The front of a cleaning robot rests on one swivelling roller, and this part holds that roller. Take the swivel axis at floor level as datum.

- Roller: 24 mm diameter, 16 mm wide, on a 3 × 20 mm steel pin that lies 12 mm up.
- Swivel: a 5 mm steel stem, fixed in our part, turns in a plain socket. The socket's lower face, 9.6 mm across with a 5.2 mm bore, is at 33 mm and takes the thrust.
- Room: a round well of 21.8 mm radius, open at 10 mm and closed at 34 mm. The part must turn endlessly in it.

The roller must trail by itself in any direction. Someone pressing on the robot's nose puts up to 50 N on it. Hair and grit come in from below. We build 100,000 a year.

Acetal slides on the socket without grease, so the fork can be its own thrust bearing. Its neck, 9.6 mm across, meets the socket's face with about 50 mm², which makes 1 MPa on average at 50 N. But the roller pushes 6 mm behind the axis, outside the neck, so the load gathers at the neck's rear edge, and the stem takes up the rest of the tilt. If only a twentieth of the face bears, 2.5 mm², it sees 20 MPa. That is about a third of acetal's yield strength and half that of the socket's ABS, so both stand a push on the nose.

The pin lies 6 mm behind the swivel axis, and that trail steers the roller. Much more wouldn't fit: at the skirt's rim the roller reaches 17.1 mm from the axis, and the skirt's inside is at 18.7 mm.

That skirt is a dome of 20.5 mm radius. It leaves a gap of about 1.4 mm to the well, so little hair finds its way up to the stem.

Two cheeks, 2.2 mm thick at the pin, stand about 0.25 mm from the roller on each side. The pin reaches 1.75 mm into each, so at 50 N a seat sees 25 / (3 × 1.75) = 4.8 MPa. The fork is moulded, with a slide for the pin's holes, which are 0.05 mm under size to grip it.

CAD program (build123d, mm):

```python
"""Caster fork."""

from build123d import *

WALL = 2.0
THIN = 1.8  # wall of the skirt
DRAFT = 0.6
COVE_R = 0.9
SIDES = (1, -1)  # right, left
CASTER_TRAIL = 6
CASTER_R = 12
CASTER_W = 16
WELL_R = 22
SOCKET_Z = (33, 43)
STEM_D = 5
CASTER_PIN = (3, 20)


def outline(*points):
    """A closed outline through (x, y) or (x, y, corner radius)."""
    area = sum(a[0] * b[1] - a[1] * b[0] for a, b in zip(points, points[1:] + points[:1]))
    face = Face(Wire.make_polygon([p[:2] for p in (points if area > 0 else points[::-1])]))
    for p in points:
        if len(p) > 2 and p[2]:
            face = face.fillet_2d(p[2], [face.vertices().sort_by_distance((*p[:2], 0))[0]])
    return face


def rect(x0, x1, y0, y1, r=0):
    return outline((x0, y0, r), (x1, y0, r), (x1, y1, r), (x0, y1, r))


def disc(x, y, r):
    return Face(Wire.make_circle(r, Plane((x, y, 0))))


def discs(places, r):
    return [disc(x, y, r) for x, y in places]


def prisms(sketches, z0, z1, draft=DRAFT):
    """Outlines that lie at z0, drawn to z1 and narrowing that way by the draft."""
    way, solids = 1 if z1 > z0 else -1, []
    for sketch in sketches if isinstance(sketches, (list, tuple)) else [sketches]:
        for face in sketch.faces():
            solid = Solid.extrude(face.moved(Pos(0, 0, z0)), (0, 0, z1 - z0))
            sides = [f for f in solid.faces() if f.bounding_box().size.Z > abs(z1 - z0) / 2]
            solids.append(solid.draft(sides, Plane((0, 0, z0), z_dir=(0, 0, way)), draft) if draft else solid)
    return solids


def pad(sketches, z0, z1, draft=DRAFT):
    add(prisms(sketches, z0, z1, draft))


def pocket(sketches, z0, z1, draft=DRAFT):
    add(prisms(sketches, z0, z1, draft), mode=Mode.SUBTRACT)


def holes(places, r, z0, z1):
    pocket(discs(places, r), z0, z1, 0)


def inside_corners(part):
    """The edges along which two faces meet in a sharp inside corner."""
    sides, corners = {}, ShapeList()
    for face in part.faces():
        for edge in face.edges():
            sides.setdefault(edge, []).append((edge, face))
    for (edge, face), (_, other) in (pair for pair in sides.values() if len(pair) == 2):
        a, b = face.normal_at(edge @ 0.5), other.normal_at(edge @ 0.5)
        if a.get_angle(b) > 30 and a.cross(b).dot(edge % 0.5) < 0:
            corners.append(edge)
    return corners


def corners_at(part, *levels):
    """The inside corners that lie flat at one of these heights."""
    return inside_corners(part).filter_by(lambda edge: any(all(abs((edge @ t).Z - z) < 0.01 for t in (0, 0.5, 1)) for z in levels))


def turned(*profile):
    """A profile (r, z) or (r, z, corner radius), revolved about z."""
    return Solid.revolve(Plane.XZ * outline(*profile), 360, Axis.Z)


def rod(start, way, r, length):
    return Solid.make_cylinder(r, length, Plane(start, z_dir=way))


FORK_Z = (16.5, 28.5)


def caster_pin_room():
    return rod((-CASTER_PIN[1] / 2 - 1.5, -CASTER_TRAIL, CASTER_R), (1, 0, 0), CASTER_PIN[0] / 2 - 0.025, 60)


rim, top = FORK_Z
r = WELL_R - 1.5
with BuildPart() as fork:
    add(turned((0, top), (r - 4, top), (r - 0.3, top - 4.5, 3), (r, rim), (r - THIN, rim), (r - THIN - 0.3, top - 5.2, 1.5), (r - 4.8, top - WALL, 2), (0, top - WALL)))
    pad([rect(s * (CASTER_W / 2 + 0.1), s * (CASTER_W / 2 + 2.6), -CASTER_TRAIL - 5, -CASTER_TRAIL + 5) for s in SIDES], top - WALL, CASTER_R - 4)
    pad(disc(0, 0, 4.8), top, SOCKET_Z[0])
    pad(disc(0, 0, 4.8), top - WALL, top - 3.6, 0)
    fillet(corners_at(fork.part, top, top - WALL).filter_by(lambda edge: abs((edge @ 0.5).X) < CASTER_W / 2 + 0.5), COVE_R)
    holes([(0, 0)], STEM_D / 2 - 0.02, rim, SOCKET_Z[0])
    add(caster_pin_room(), mode=Mode.SUBTRACT)

result = fork.part
```
